Needed: the shaft that joins a right-angle gearbox to a 150 mm drive wheel and carries that wheel's load. Positions are measured outward from the gearbox's face.

- Gearbox: hollow output, 14 mm bore, 5 mm keyway, from -27 to 0.
- Two 6204 bearings (20 × 47 × 14), at 3.2 to 17.2 and 31 to 45. Their outer rings slide in the housing, so the shaft must fix the inner rings.
- A seal sleeve with 20 mm bore, at 45 to 58.
- Wheel hub with 20 mm bore and 6 mm keyway, at 58 to 90; the wheel's centre is at 80.5. The hub comes off for service from outside.
- Torque 25 N m at peak, both ways.
- Wheel load 415 N standing; allow five times that at sills.
- 400 a year.

Torque enters at one end and wheel load at the other, so the diameters differ. The 14 mm stub carries torque only: on the 11 mm core under its keyseat, 25 N m gives 96 MPa. The 20 mm part also bends. Five times 415 N, 42.5 mm beyond the outer bearing's centre, gives 88 N m and 112 MPa. C45 carries both without heat treatment.

A 26 mm collar between the bearings is the shoulder for both. It touches the inner rings alone. An M6 thread in the outer end draws hub, sleeve and outer bearing against it. The shaft ends 1 mm inside the hub, so that the clamping plate bears on the hub and not on the shaft.

The piece is turned from both ends and the keyseats are milled. Both bearing seats are ground in line to k6; stub and hub seat are h7, so they slide.

CAD program (CadQuery, mm):

```python
"""Axle. z runs outward along it; the gearbox's face lies at z = 160."""

import cadquery as cq

CHAMFER = 0.8
AXLE_THREAD = (17, 21)
BEARING, BEARING_Y = (20, 47, 14), (163.2, 191)  # 6204
STUB_D = 14
AXLE_Y = (135, 249)
WHEEL_KEY, DRIVE_KEY = (6, 25, 3.5, 233.5), (5, 20, 3, 148)  # DIN 6885 A: width, length, depth in the shaft, place


def keyseat(key, d):
    wide, long, deep, z = key
    plane = cq.Plane(origin=(0, d / 2 - deep, z), xDir=(0, 0, 1), normal=(0, 1, 0))
    return cq.Workplane(plane).slot2D(long, wide).extrude(deep + 1)


def turned(profile):
    """A piece revolved about z from corners (r, z)."""
    return cq.Workplane("XZ").polyline(profile).close().revolve(360, (0, 0, 0), (0, 1, 0))


def axle_profile():
    stub, seat, hub = STUB_D / 2 - 0.01, BEARING[0] / 2 + 0.005, BEARING[0] / 2 - 0.01  # h7, k6, h7
    (start, end), low, high = AXLE_Y, BEARING_Y[0] + BEARING[2], BEARING_Y[1] + BEARING[2]
    return [(stub - CHAMFER, start), (stub, start + CHAMFER), (stub, BEARING_Y[0] - CHAMFER), (seat - CHAMFER, BEARING_Y[0] - CHAMFER), (seat, BEARING_Y[0]), (seat, low), (13, low),
            (13, BEARING_Y[1]), (seat, BEARING_Y[1]), (seat, high - 0.5), (hub, high), (hub, end - CHAMFER), (hub - CHAMFER, end)]


thread_depth, core_depth = AXLE_THREAD

axle = (
    turned([(0, AXLE_Y[0]), *axle_profile(), (0, AXLE_Y[1])])
    .cut(keyseat(WHEEL_KEY, BEARING[0]))
    .cut(keyseat(DRIVE_KEY, STUB_D))
    .faces(">Z")
    .workplane(origin=(0, 0, AXLE_Y[1]))
    .cboreHole(5, 6, thread_depth, core_depth)
)

result = axle
```
